The left foot of a 75 kg walking robot needs a tread between its metal plate and the floor.

Measured from the point under the leg's axis:
- The plate is flat underneath and reaches 177 mm forward and 66 mm back. At the ball of the foot it is just under 50 mm wide to each side; beside the arch its inner edge is about 34 mm out.
- Level with it lies the rim of a plastic cover, which reaches 187 mm forward, 69 mm back, 54 mm outward and 53 mm inward. On the inner side the rim is cut away from 45 mm in front to 37 mm behind.
- Sunk screw heads lie under the plate, up to 24 mm from the middle beside the arch. They should be covered.
- The whole weight may stand on this foot, on smooth indoor floors.
- The tread adds 3 mm to the leg's length.
- 20 a year, replaceable.

Grip and a little give matter here, not strength: 736 N over roughly 20,000 mm² is only 0.04 MPa. Natural rubber sheet, 3 mm thick, does this and gives the leg its length. It is cut flat by laser, so there is no mould or die to pay for, and a worn one is peeled off and a new one glued on.

The outline follows the cover's rim, mostly up to 2 mm inside it, so the edge doesn't catch and peel. At the big toe's corner it lies about 3.5 mm inside, and at the heel's two corners about 6 mm. The rim is only 2.6 mm wide, so at all three corners the edge misses it and overhangs the plate, by up to about 9 mm at the toe and 5 mm at the heel, and a worn sole may lift there first. It is 253 mm long and about 105 mm wide, which uses nearly the whole foot for balance.

On the inner side, where the rim is missing, the edge steps in to 26 mm from the middle. There it lies on the plate, but for a corner about 5 mm wide at the rear, and still covers the screw heads. Getting at those screws does mean lifting the sole. Grip on polished floors has to be tested.

The part in CadQuery (millimetres):

```python
"""Sole left."""

import math
import cadquery as cq


def rounded(*corners):
    """A closed outline through corners (u, v, radius)."""
    ends = []
    for k, (u, v, r) in enumerate(corners):
        here = cq.Vector(u, v)
        a, b = ((cq.Vector(*corners[j % len(corners)][:2]) - here).normalized() for j in (k - 1, k + 1))
        half = math.radians(math.degrees(a.getAngle(b))) / 2
        ends.append((here + a * (r / math.tan(half)), here + (a + b).normalized() * (r / math.sin(half) - r), here + b * (r / math.tan(half))))
    start, middle, end = ends[0]
    outline = cq.Workplane("XY").moveTo(start.x, start.y).threePointArc(middle, end)
    for start, middle, end in ends[1:]:
        outline = outline.lineTo(start.x, start.y).threePointArc(middle, end)
    return outline.close()


SOLE_T = 3
SOLE = [(-51, -187, 24), (14, -182, 34), (50, -155, 26), (53, -96, 80), (42, 0, 80), (35, 68, 30), (-35, 68, 30), (-39, 38, 6), (-26, 22, 12), (-26, -30, 12), (-46, -52, 8), (-52, -96, 80)]


def make_sole():
    return rounded(*SOLE).extrude(SOLE_T)


result = make_sole()
```
